- Three of these, 120° apart, give a mower's cutting height its clicks and hold it while the blade brakes.
- Datum: the adjuster's axis.
- Outside: a fixed drum, 56.4 mm high inside, its wall at radius 39.0 at the open end and 38.3 at the other. Ribs 31.5° to each side of the spring's middle reach in to a radius of about 36. The open end faces down, and a ring screwed on after the springs are in closes it.
- Inside: a cup of radius 31 with six sloping thread lugs 60° apart, all within 11.4 mm of height, with crests at radius 34.5. The gaps between lugs are about 4 mm wide at the root and 8 mm at the crest.
- The cup rises 45 mm in one turn and must click every 60° at any height.
- The three together hold at least 0.43 N·m, and a hand must still turn the cup.
- 45,000 a year, in damp air.

The lugs lie within 11.4 mm of height but travel 45 mm, so the spring has to meet them anywhere along the drum. I make it a full-height leaf, 56.2 mm tall, with one V-shaped nose running its whole length. The nose is about 3.1 mm deep and sits in the gap between two lugs, its tip near radius 32 at the drum's open end and 31 at the other. To pass a crest it moves out by 2.6 to 3.4 mm.

Two flat wings reach 18 mm to each side, and their ends lie against the drum's wall between its ribs, so the leaf needs no screw. It is set in at a slight lean that follows the wall's draft.

Each leaf must resist 0.43 / 0.0345 / 3 = 4.2 N at the crests. Hard 301 strip of 0.25 mm should give that and still let a hand turn the cup; the torque is to be tested. It is blanked and bent on a multi-slide, with bends of about five times its thickness inside, across the grain.

CAD program (build123d, mm):

```python
"""Detent leaf, drawn upright, without its lean of 0.8 degrees. x runs outward from the nose's corner, which lies 31.75 from the adjuster's axis at the drum's open end; z runs from that end into the drum."""

from functools import cache
from math import copysign, cos, radians, tan
from build123d import *

CUP_Z1 = 114
LEAD = 45
DRUM_Z0 = 102.6
DRUM_Z1 = CUP_Z1 + LEAD
LEAF_T, LEAF_H, LEAF_PATH = 0.25, DRUM_Z1 - DRUM_Z0 - 0.2, [(2.7, -18), (3.4, -5.5, 1.35), (0, 0, 1.35), (3.4, 5.5, 1.35), (2.7, 18)]


def bent(points, radii, closed=False):
    """Lines through the points, with an arc at each corner."""
    edges, last, first, n = [], None, None, len(points)
    for k, (point, radius) in enumerate(zip(points, radii)):
        start = end = point
        if radius and (closed or 0 < k < n - 1):
            a, b = (point - points[k - 1]).normalized(), (points[(k + 1) % n] - point).normalized()
            half = radians(a.get_angle(b)) / 2
            start, end = point - a * radius * tan(half), point + b * radius * tan(half)
            arc = Edge.make_three_point_arc(start, point + (b - a).normalized() * radius * (1 / cos(half) - 1), end)
        if last is None:
            first = start
        else:
            edges.append(Edge.make_line(last, start))
        if start is not end:
            edges.append(arc)
        last = end
    return Wire(edges + [Edge.make_line(last, first)] * closed)


def contour(corners, inset=0.0, z=0.0, plane=Plane.XY):
    """A face through corners (u, v[, radius]) at height z on the plane, its edges moved in by inset."""
    flat = [Vector(c[0], c[1], z) for c in corners]
    sense = copysign(1, sum(a.cross(b).Z for a, b in zip(flat, flat[1:] + flat[:1])))
    points, radii = [], []
    for k, corner in enumerate(corners):
        a, b = (flat[k] - flat[k - 1]).normalized(), (flat[(k + 1) % len(flat)] - flat[k]).normalized()
        points.append(plane.from_local_coords(flat[k] + Vector(-a.Y - b.Y, a.X + b.X) * (sense * inset / (1 + a.dot(b)))))
        radii.append(max(corner[2] - inset * copysign(1, sense * a.cross(b).Z), 0.5) if corner[2:] and corner[2] else 0)
    return Face(bent(points, radii, closed=True))


def strip(path, thickness, plane=Plane.XY):
    """The section of a bent strip whose middle runs through path (u, v[, radius])."""
    points, sides = [Vector(c[0], c[1]) for c in path], []
    ways = [(b - a).normalized() for a, b in zip(points, points[1:])]
    for shift in (thickness / 2, -thickness / 2):
        side = []
        for corner, point, a, b in zip(path, points, ways[:1] + ways, ways + ways[-1:]):
            at = point + Vector(-a.Y - b.Y, a.X + b.X) * (shift / (1 + a.dot(b)))
            side.append((at.X, at.Y, corner[2] - shift * copysign(1, a.cross(b).Z) if corner[2:] else 0))
        sides.append(side)
    return contour(sides[0] + sides[1][::-1], plane=plane)


@cache
def make_detent_leaf():
    with BuildPart() as leaf:
        extrude(strip(LEAF_PATH, LEAF_T), LEAF_H, dir=(0, 0, 1))
    return leaf.part


result = make_detent_leaf()
```
